Design one of the two handles of folding pocket pliers, used outdoors: it houses a 15 mm wide pack of folding blades and carries the hand's squeeze, and 200,000 are needed a year. From the blade pivot, with x toward the pliers' head and y toward the palm, it holds a 3.97 mm blade pin at (0, 0), a 2.43 mm lock pin at (-9, 6.4) and a 4.95 mm joint pin at (89, 1.5); a 16 mm wide lock lever lifts out through it between x = -4 and 5.5, above y = 4.7; the blades swing out on the -y side and are thumbed at x = 16 to 34; and the pliers' head, 6.6 mm thick but tapering from x = 51 to 2.4 mm at its tip, folds in from the palm side beyond x = 24. With z across from the middle, the palm side also takes the 6 × 7.8 mm lid of a magnet's holder, centred at x = 10.7 and z = 0, and a blade liner's tab, 0.4 mm thick at z = 3.4, from x = 19.8 to 22.2. The wall at -z takes the two 2.7 mm bosses of a pocket clip's nut, at (68.3, 1.5) and (78.2, 1.5). Folded, the two handles lie back to back, 1.5 mm apart. A 300 N squeeze acts 69 mm from the joint pin and is held by a 16 mm wide lug, which bears along the 224 degree radial line from that pin, 7.3 to 9.4 mm out.

The pack, the head and the lever all need a hollow handle, so I fold a channel from 1 mm 420 stainless sheet, 16 mm wide and 15.5 mm deep. At 200,000 a year a progressive die pays. Panels embossed 0.5 mm outward give the 15 mm between the walls that the blades need, and the ears at the joint stay flat.

The lug takes 300 × 69 ÷ 8.3 ≈ 2.5 kN. A notch in each wall meets it on 1 × 2.1 mm, about 590 MPa, so the handle is hardened to 48 HRC.

A tapering slot in the back, up to 7.2 mm wide, lets the head in. A window from x = -6 to 5.9 cuts through both walls and the back for the lever. The finger cutout from x = 13.4 to 37.8 uncovers the blades for the thumb. The three pairs of pin holes are reamed in line, so that the pins run square. A baked coat covers the outside.

CAD program (CadQuery, mm):

```python
"""Handle."""

import cadquery as cq
from math import cos, radians, sin, tan


def turned(point, angle, about=(0, 0)):
    x, y, a = point[0] - about[0], point[1] - about[1], radians(angle)
    return (about[0] + x * cos(a) - y * sin(a), about[1] + x * sin(a) + y * cos(a), *point[2:])


def mirrored(half):
    return half + [(x, -y, *r) for x, y, *r in reversed(half)]


WALL, BEND_R = 1, 1.5
HALF_W = 8
BACK, BELLY, BUTT, WEB_END = 10, -5.5, -12.7, 89.3
INSIDE, CEILING = HALF_W - WALL, BACK - WALL
BEND_Y = CEILING - BEND_R
HINGE, HINGE_D, EAR_R = (89, 1.5), 5, 6.5
PIVOT_D = 4
LOCK_AT, LOCK_PIN_D = (-9, 6.4), 2.5
STOP_ANGLE = 224  # the radial face that bears on the jaw's lug
WINDOW_X = (-6, 5.9)
PANEL_AT, PANEL_L, PANEL_W, PANEL_R, PANEL_H = (38.5, 0.9), 90, 10, 4.9, 0.5
FACE = HALF_W + PANEL_H
GROOVE = [(-1.4, 5.2), (-5, 5.2, 3.5), (-5, -1.9, 3.5), (81.5, -1.9, 4), (81.5, 4.4)]
GROOVE_R, GROOVE_DEPTH = 0.5, 0.15
CLIP_HOLES, NUT_HOLE = [(68.3, 1.5), (78.2, 1.5)], 3  # the clip fits either handle
WEB_START = -10.8
BUTT_EDGE = [(BUTT, BEND_Y), (BUTT, 4, 8), (-7.6, BELLY, 1.5)]
FINGER_CUTOUT = [(13.4, BELLY, 2.5), (16.4, 1.3, 2.2), (34.8, 1.3, 2.2), (37.8, BELLY, 2.5)]
STOP_NOTCH = [(HINGE[0] + (BELLY - HINGE[1]) / tan(radians(STOP_ANGLE)), BELLY, 0.5),
              (*turned((HINGE[0] + 6.9, HINGE[1]), STOP_ANGLE, HINGE), 0.6), (85.6, -3.3, 0.6), (85.6, -5, 0.8)]
EAR = [(HINGE[0] + EAR_R, HINGE[1] - EAR_R, EAR_R), (HINGE[0] + EAR_R, BEND_Y, 5.9), (WEB_END, BEND_Y), (WEB_END, BACK + 1)]
WINDOW = [(WINDOW_X[1], BACK + 1), (WINDOW_X[1], 4.5, 1.3), (2.5, 4.5, 8), (-2.8, 5.4, 2), (WINDOW_X[0], 8.5, 1.3), (WINDOW_X[0], BACK + 1)]
SIDE = [(BUTT, BACK + 1)] + BUTT_EDGE + FINGER_CUTOUT + STOP_NOTCH + EAR + WINDOW
HEAD_SLOT = mirrored([(WEB_END + 1, 3.6), (48, 3.6, 20), (23.2, 1.6, 1)])
DIMPLE_X, DIMPLE_D, DIMPLE_H = 16.7, 1, 0.75  # the folded handles rest on each other's dimple
MAGNET_WINDOW = mirrored([(13.8, 4, 0.5), (7.6, 4, 0.5)])  # lets the folded handles' magnets pull on each other
LINER_TAB, SLIT_L, SLIT_W = (19.8, 22.2), 2.8, 1.2
THICK = {"File": 2, "Pry driver": 2, "Small holder": 3.2, "Awl": 2, "Scissor blade": 1.5, "Scissor spring": 1, "Saw": 2,
         "Large holder": 5.2, "Can opener": 2, "Knife liner": 0.4, "Knife": 2.5,
         "Spring washer": 0.25, "Fitting shim": 0.85, "Spacer": 0.2, "End shim": 1.2}
STACK = {"file": ["Spring washer", "Fitting shim", "Spacer", "Scissor spring", "Scissor blade", "Spacer", "Awl", "Spacer",
                  "Small holder", "Spacer", "Pry driver", "Spacer", "File", "End shim"],
         "knife": ["Spring washer", "Fitting shim", "Saw", "Spacer", "Large holder", "Spacer", "Can opener", "Knife liner",
                   "Spacer", "Knife", "End shim"]}


def outline(sketch, corners):
    """The closed line round a list of corners."""
    return path(sketch, corners).close()


def path(sketch, corners):
    """An open line through a list of corners, each (x, y) or (x, y, radius)."""
    points = [cq.Vector(x, y) for x, y, *_ in corners]
    for i, (point, corner) in enumerate(zip(points, corners)):
        start = point
        if corner[2:]:
            r = corner[2]
            back = (points[i - 1] - point).normalized()
            ahead = (points[(i + 1) % len(points)] - point).normalized()
            half = back.getAngle(ahead) / 2
            start, end = point + back * (r / tan(half)), point + ahead * (r / tan(half))
            middle = point + (back + ahead).normalized() * (r / sin(half) - r)
        sketch = sketch.lineTo(start.x, start.y) if i else sketch.moveTo(start.x, start.y)
        if corner[2:]:
            sketch = sketch.threePointArc((middle.x, middle.y), (end.x, end.y))
    return sketch


def levels(side):
    """Each layer of a stack with the z of its middle."""
    names = STACK[side]
    return [(name, sum(THICK[n] for n in names[:i]) + THICK[name] / 2 - INSIDE - PANEL_H) for i, name in enumerate(names)]


def level_of(name):
    return next(z for side in STACK for n, z in levels(side) if n == name)


def channel(inset):
    r = BEND_R + WALL - inset
    corners = [(inset - HALF_W, BELLY - 1), (HALF_W - inset, BELLY - 1), (HALF_W - inset, BACK - inset, r),
               (inset - HALF_W, BACK - inset, r)]
    return outline(cq.Workplane("ZY", origin=(WEB_END + 10, 0, 0)), corners).extrude(WEB_END - BUTT + 11)


def panel(level):
    shape = cq.Sketch().rect(PANEL_L + 2 * PANEL_H, PANEL_W + 2 * PANEL_H).vertices().fillet(PANEL_R + PANEL_H)
    return cq.Workplane("XY", origin=(*PANEL_AT, level)).placeSketch(shape).extrude(PANEL_H, taper=45)


def dimple(level):
    return cq.Solid.makeCone(DIMPLE_D / 2 + DIMPLE_H, DIMPLE_D / 2, DIMPLE_H,
                             cq.Vector(DIMPLE_X, level, 0), cq.Vector(0, 1, 0))


handle = channel(0).cut(channel(WALL))

# embossed panels
outer, inner = panel(HALF_W), panel(INSIDE)
handle = handle.union(outer).union(outer.mirror("XY")).cut(inner).cut(inner.mirror("XY"))

groove_z = FACE + GROOVE_R - GROOVE_DEPTH
line = path(cq.Workplane("XY", origin=(0, 0, groove_z)), GROOVE).wire()
groove = cq.Workplane("ZY", origin=(*GROOVE[0], groove_z)).circle(GROOVE_R).sweep(line)
handle = handle.cut(groove).cut(groove.mirror("XY"))

side = (
    outline(cq.Workplane("XY"), SIDE)
    .moveTo(0, 0).circle(PIVOT_D / 2)
    .moveTo(*HINGE).circle(HINGE_D / 2)
    .moveTo(*LOCK_AT).circle(LOCK_PIN_D / 2)
    .extrude(FACE + 1, both=True)
)
handle = handle.intersect(side)

# the butt's edge winds round the bend
sections = []
for angle in (0, 30, 60, 90):
    plane = cq.Plane((BUTT - 1, BEND_Y, INSIDE - BEND_R), (1, 0, 0), (0, -cos(radians(angle)), sin(radians(angle))))
    sections.append(
        cq.Workplane(plane)
        .center(0, BEND_R - 0.3)
        .rect(1 + (WEB_START - BUTT) * angle / 90, WALL + 0.6, centered=False)
        .val()
    )
butt = cq.Workplane(obj=cq.Solid.makeLoft(sections))
handle = handle.cut(butt).cut(butt.mirror("XY"))

web = cq.Workplane("XZ", origin=(0, BACK, 0))
web = outline(web, mirrored([(BUTT - 1, INSIDE - BEND_R), (WEB_START, INSIDE - BEND_R)]))
web = outline(web, HEAD_SLOT)
web = outline(web, MAGNET_WINDOW)
slit = (
    cq.Workplane("XZ", origin=(sum(LINER_TAB) / 2, BACK, level_of("Knife liner")))
    .box(SLIT_L, SLIT_W, WALL, centered=(True, True, False))
    .edges("|Y").fillet(0.3)
)
handle = handle.cut(web.extrude(WALL)).cut(slit)

handle = handle.union(dimple(BACK)).cut(dimple(CEILING))

clip_holes = cq.Workplane("XY").pushPoints(CLIP_HOLES).circle(NUT_HOLE / 2).extrude(-FACE)
handle = handle.cut(clip_holes)

result = handle
```
